Along the right side of a slewing vehicle deck stands a skirt of 4 mm steel sheet. Its bare top edge is at elbow height for people beside the machine. It needs a safe, stiff edging in one run.

- Datum: the slew axis at ground level; x to the left, y to the rear, z up.
- The skirt's outer face runs through (−340, 1156), (−991, 1156), (−1136, 837), (−1136, −837), (−991, −1156) and (−340, −1156) mm. Its corners are bent to a 75 mm radius at mid-thickness.
- The edge is level all the way, 1170 mm above the ground and 120 mm above the deck, to which the skirt is welded.
- Covers with a rounded rim hang 38 mm above the edge.
- People lean on it: allow 1 kN at any point.
- Outdoors.
- Two a year.

A round tube gives hands and clothing no edge to catch on, and it stiffens the top of the sheet. I take 30 × 2.5 mm tube in S235, which bends cold and welds to the skirt. It leaves 8 mm below the cover's rim.

The tube's centre line follows the middle of the sheet, 2 mm inside the outer face, and its underside rests on the edge. The downward part of a leaning person's load therefore goes straight into the skirt. The sideways part bends the sheet at the deck, 135 mm below the tube's centre, and a free end is the worst place for it. There the 4 mm sheet yields fully at 235 × 4² / 4 = 940 N mm per mm of length, so it resists with 940 / 135 = 7 N/mm; the tube yields fully at 446 N m. Together they give way at √(2 × 7 × 446 000) = 2500 N, or 2.5 kN against the 1 kN asked.

The bends copy the skirt's 75 mm radius, 2.5 times the tube's diameter. There are four: 65.6° and 24.4° at each end. About 284 mm of straight tube remains between the two of a pair, enough for the bender's clamp. One length with no joints avoids weld seams where hands slide.

Open ends would leave a sawn edge for hands to meet and let rain into the bore. A steel disc, 24.8 mm in diameter and 2 mm thick, therefore closes the 25 mm bore at each end: it is welded in flush and all round, and the weld and the tube's outer edge are ground smooth. The discs are parts of their own, which I ask of their designer in that size; the program builds the tube alone.

Bare S235 would rust outdoors, so the rail is painted together with the skirt, after all welding. The sealed bore needs no paint.

The model, in build123d:

```python
"""Right rail."""

from build123d import *

SKIRT_TOP = 1170
RIM = 30
RIM_BEND = 75
RIGHT_SKIRT = [(-340, 1156), (-991, 1156), (-1136, 837), (-1136, -837), (-991, -1156), (-340, -1156)]
Z = Vector(0, 0, 1)


def bent(points, radius, d, wall=0, mode=Mode.ADD):
    """Rod or tube through points, with bends of that centre-line radius."""
    with BuildLine(mode=Mode.PRIVATE) as way:
        FilletPolyline(*points, radius=radius)
    start = Plane(points[0], z_dir=Vector(points[1]) - Vector(points[0]))
    section = Face(Wire.make_circle(d / 2, start), [Wire.make_circle(d / 2 - wall, start)] if wall else [])
    sweep(section, path=way.wire(), mode=mode)


def alongside(points, distance):
    """A line that runs at that distance to the right of a line through points."""
    points = [Vector(p) for p in points]
    rights = [(b - a).normalized().cross(Z) for a, b in zip(points, points[1:])]
    return [tuple(p + (a + b) * (distance / (1 + a.dot(b))))[:2] for p, a, b in zip(points, [rights[0], *rights], [*rights, rights[-1]])]


def level(points, z):
    return [(x, y, z) for x, y in points]


def rail_line(plan):
    return level(alongside(plan, -2), SKIRT_TOP + RIM / 2)


points = rail_line(RIGHT_SKIRT)
radius = RIM_BEND
d = RIM
wall = 2.5  # leaves a bore of 25 for the end discs, which are parts of their own

with BuildPart() as piece:
    bent(points, radius, d, wall)

result = piece.part
```
